- Face of a 12-outlet network patch panel. It carries the whole panel, up to 0.8 kg, in a 10-inch rack.
- Datum: middle of the face's lower edge; heights go up, depths go back.
- Rack: 254 mm over the ears, one unit (44.45 mm) high, four M6 screws on 236.5 x 31.75 mm centred 22 mm up. The posts are 222 mm apart.
- A row of outlets, 196 x 13 mm and centred 18.7 mm up, enters from behind and ends flush with the face.
- A tray, 206.8 mm wide, needs upward M3 studs 14 mm back at x = -90, 0 and 90, and rearward ones 34.5 mm up at x = ±95.
- Three earth tongues on the cover press upward against it, 42.5 mm up and about 5 mm back.
- Cords and cables pull with 50 N.
- Visible side light grey, dry indoor use, 20,000 a year.

The plate needs a flat face with ears and two ledges behind it, so one strip of 1.5 mm galvanised steel is folded into a channel. A progressive die suits 20,000 a year. Powder coat gives the grey, with the earth spots masked.

The face is 44 mm high, which leaves 0.45 mm to the next unit. Slots of 11 x 7 mm give the M6 screws 5 mm of sideways play. The 196.6 x 13.8 mm window clears the outlets by 0.3 mm at each end and 0.4 mm above and below.

The bottom lip is 20 mm deep, so the stud holes at 14 mm keep 4.5 mm of sheet to its edge. The two rearward studs need no holes: they are welded to the back of the face before it is coated. They are M3 x 8 mm, each on a flange 4.5 mm across and 1 mm thick. The top lip's 8 mm reaches past the line where the tongues press. Both lips are 211.6 mm wide and pass between the posts. They also stiffen the face around its long window.

At each lip's end a relief 3.5 mm deep clears the bend, whose outer radius is 2.7 mm, so the sheet does not tear where lip meets ear. The relief's round end takes 0.8 mm of its depth at the lip's edge; a relief 2.9 mm deep would stop 0.6 mm short of the bend's end.

CAD program (CadQuery, mm):

```python
"""Front plate."""

import cadquery as cq

M3 = 3
PLATE_W, PLATE_H, PLATE_T, PLATE_BEND, PLATE_CORNER = 254, 44, 1.5, 1.2, 3
RACK_X, RACK_Z, SLOT_L, SLOT_W = 236.5, 31.75, 11, 7  # 10-inch rack, 1U, M6 screws
WINDOW_W, WINDOW_H, WINDOW_Z = 196.6, 13.8, 18.7
LIP_W, TOP_LIP, LIP_CORNER, RELIEF_W, RELIEF_H = 211.6, 8, 4, 1.6, 3.5  # the relief's straight sides reach the bend's end
BOTTOM_LIP = 20
STUD_XY = [(x, 14) for x in (-90, 0, 90)]
WELD_STUD_XZ = [(x, 34.5) for x in (-95, 95)]
WELD_STUD_L, WELD_FLANGE_D, WELD_FLANGE_T = 8, 4.5, 1


def upright():
    """A workplane on the front face, centred on the plate; extrude by a negative length to go rearward."""
    return cq.Workplane("XZ", origin=(0, 0, PLATE_H / 2))


bend = PLATE_BEND + PLATE_T  # outside radius
channel = (
    cq.Workplane("YZ", origin=(-LIP_W / 2, 0, 0))
    .moveTo(TOP_LIP, PLATE_H)
    .lineTo(bend, PLATE_H)
    .tangentArcPoint((0, PLATE_H - bend), relative=False)
    .lineTo(0, bend)
    .tangentArcPoint((bend, 0), relative=False)
    .lineTo(BOTTOM_LIP, 0)
    .lineTo(BOTTOM_LIP, PLATE_T)
    .lineTo(bend, PLATE_T)
    .tangentArcPoint((PLATE_T, bend), relative=False)
    .lineTo(PLATE_T, PLATE_H - bend)
    .tangentArcPoint((bend, PLATE_H - PLATE_T), relative=False)
    .lineTo(TOP_LIP, PLATE_H - PLATE_T)
    .close()
    .extrude(LIP_W)
    .edges("|Z")
    .filter(lambda e: e.Center().y > TOP_LIP / 2)
    .fillet(LIP_CORNER)
)

middle = upright().rect(LIP_W, PLATE_H).extrude(-PLATE_T)
rack_slots = upright().rarray(RACK_X, RACK_Z, 2, 2).slot2D(SLOT_L, SLOT_W).extrude(-PLATE_T)
reliefs = (
    upright()
    .rarray(LIP_W + RELIEF_W, PLATE_H, 2, 2)
    .slot2D(2 * RELIEF_H, RELIEF_W, 90)
    .extrude(-PLATE_T)
)
ears = (
    upright()
    .rect(PLATE_W, PLATE_H)
    .extrude(-PLATE_T)
    .edges("|Y")
    .fillet(PLATE_CORNER)
    .cut(middle)
    .cut(rack_slots)
    .cut(reliefs)
)

window = cq.Workplane("XY", origin=(0, 0, WINDOW_Z)).box(WINDOW_W, 2 * PLATE_T, WINDOW_H)
stud_holes = cq.Workplane("XY").pushPoints(STUD_XY).circle(M3 / 2).extrude(PLATE_T)

weld_spots = cq.Workplane("XZ", origin=(0, PLATE_T, 0)).pushPoints(WELD_STUD_XZ)  # on the back of the face
weld_flanges = weld_spots.circle(WELD_FLANGE_D / 2).extrude(-WELD_FLANGE_T)
weld_studs = weld_spots.circle(M3 / 2).extrude(-WELD_STUD_L).union(weld_flanges)

result = channel.union(ears).cut(window).cut(stud_holes).union(weld_studs)
```
